- Throws the light of a twin fluorescent tube down out of a long plastic shade, and hides the glass from the side.
- Datum: the flat end of the first of two 6 mm bosses under the shade's roof, x along the tube. The second boss is at x = 160. Both take 2.9 mm tapping screws.
- The tube's centre line is 15 mm below the bosses. Its two limbs are 12.5 mm thick, side by side, 14.8 mm between centres. The glass runs from x = -5 to 188. The tube's cap, 32 mm wide and 18 mm high about the same centre line, fills x = -27 to -5.
- Room: the shade's inside is a half-round of 37 mm radius about a line 30 mm below the bosses. A wall stands at x = -27, and the roof is free to x = 200.
- The load is its own weight and a light tube clip. Dry and warm.
- 20,000 a year.

Light that goes up has to come back past the tube, so the section is a wide channel. It has a flat top 26 mm wide, then flanks that open out to 62 mm. Its lower edges hang 24 mm below the bosses, while the glass ends at 21 mm, so the tube is hidden from the side. About 8 mm of air stays between glass and top.

Lengthwise it covers x = -23 to 190, which is all the glass and a little more.

It carries almost nothing, so 0.4 mm aluminium 1050-H14 is enough. The bright strip is blanked with its two 3.2 mm screw holes and bent, with inside radii of 2.4 mm, six times the thickness, so that the half-hard sheet doesn't crack. A 5 µm anodised layer keeps it bright.

The part in CadQuery (millimetres):

```python
"""Reflector.

z = 0 is the flat end of the bosses, but x = 0 lies 95 mm before the first boss.
"""

import math

import cadquery as cq

CLEAR = 3.2
FOIL = 0.4
FOIL_R = 2.4
REFLECTOR_X = (72, 285)
REFLECTOR_SCREWS = (95, 255)
REFLECTOR = [(13, 0), (24, -8), (31, -24)]  # half of the section


def offset(half, distance):
    """Corners of the half section, moved outwards with mitred bends."""
    points = [(0, 0)] + half
    normals = []
    for (y0, z0), (y1, z1) in zip(points, half):
        size = math.hypot(y1 - y0, z1 - z0)
        normals.append(((z0 - z1) / size, (y1 - y0) / size))
    normals.append(normals[-1])  # square end

    corners = []
    for (y, z), a, b in zip(half, normals, normals[1:]):
        k = distance / (1 + a[0] * b[0] + a[1] * b[1])
        corners.append((y + k * (a[0] + b[0]), z + k * (a[1] + b[1])))
    return corners


def channel(half, length):
    """Thin strip, bent to a symmetric section and hanging from z = 0."""
    outer = offset(half, FOIL / 2)
    inner = offset(half, -FOIL / 2)
    section = (
        [(-y, z) for y, z in outer[::-1]]
        + outer
        + inner[::-1]
        + [(-y, z) for y, z in inner]
    )
    strip = (
        cq.Workplane("YZ", origin=(0, 0, -FOIL / 2))
        .polyline(section)
        .close()
        .extrude(length / 2, both=True)
    )
    for corners, radius in ((inner, FOIL_R), (outer, FOIL_R + FOIL)):
        for y, z in corners[:-1]:
            for side in (-1, 1):
                bend = cq.selectors.NearestToPointSelector((0, side * y, z - FOIL / 2))
                strip = strip.edges(bend).fillet(radius)
    return strip


result = (
    channel(REFLECTOR, REFLECTOR_X[1] - REFLECTOR_X[0])
    .translate((sum(REFLECTOR_X) / 2, 0, 0))
    .copyWorkplane(cq.Workplane("XY"))
    .pushPoints([(x, 0) for x in REFLECTOR_SCREWS])
    .hole(CLEAR)
)
```
